We need the piece that passes spring force to the rear bearings of a high-speed grinding spindle, 300 a year.

Eight coil springs, 5 mm outside, stand on a 47 mm circle. The bearing's outer ring, which they must push, is 55 mm outside and 47.5 mm inside, so most of each spring faces the open middle of the bearing. Your part bridges the two. It must not touch the bearing's inner ring, which is 38 mm across and spins at 15,500 rpm.

From the outer ring's face, going forward, the fixed spring holder begins at 6 mm and the springs' floors lie at 19 mm. The springs are 21 mm long when free and give 45 N/mm together. Preload should be 250 to 400 N, spread evenly.

The sleeve's bore is 55.008 to 55.016 mm. The part slides in it by hundredths of a millimetre each time the shaft warms and cools, and must never stick. Oil reaches the bearing through the holder's 40 mm bore and has to pass your part too.

Springs on a 47 mm circle cannot push squarely on a ring that is 47.5 mm inside, so a flat steel washer spreads their force. It is 4 mm thick. That sets the springs to 19 - 4 = 15 mm, and 6 mm of squeeze x 45 N/mm gives 270 N. It also leaves 2 mm free between washer and spring holder.

The force steps outward by only (51.25 - 47) / 2 = 2.1 mm to the middle of the bearing ring's face, about half the thickness, so the washer stays flat.

The outside is 54.8 mm, 0.1 mm clear of the sleeve all round, so it slides freely. The 42 mm bore stands 2 mm clear of the spinning inner ring. It is also wider than the holder's 40 mm, so it does not dam the oil.

It is turned from C45 and hardened to 50 HRC, because the ends of the spring wire would wear grooves in soft steel. Both faces are then ground parallel, to load the bearing evenly round its edge.

The part in build123d (millimetres):

```python
"""Thrust ring."""

from build123d import *

EDGE = 0.4
SEAT = 55
RING_D, RING_BORE, RING_T = SEAT - 0.2, 42, 4


def half_section(corners):
    """The half section of a turned piece, in the XZ plane."""
    with BuildSketch() as section:
        with BuildLine():
            Polyline([(d / 2, z) for d, z, *_ in corners], close=True)
        make_face()
        for d, z, size in (c for c in corners if len(c) == 3):
            (chamfer if size > 0 else fillet)(section.vertices().sort_by_distance((d / 2, z))[0], abs(size))
    return (Plane.XZ * section.sketch).face()


def ring(outside, bore, start, length, edge=0):
    """The half section of a ring, groove or plain tube."""
    broken = (edge,) if edge else ()
    return half_section([(d, z, *broken) for d, z in ((bore, start), (outside, start), (outside, start + length), (bore, start + length))])


outside = RING_D
bore = RING_BORE
length = RING_T
edge = EDGE

with BuildPart() as piece:
    revolve(ring(outside, bore, 0, length, edge))

result = piece.part
```
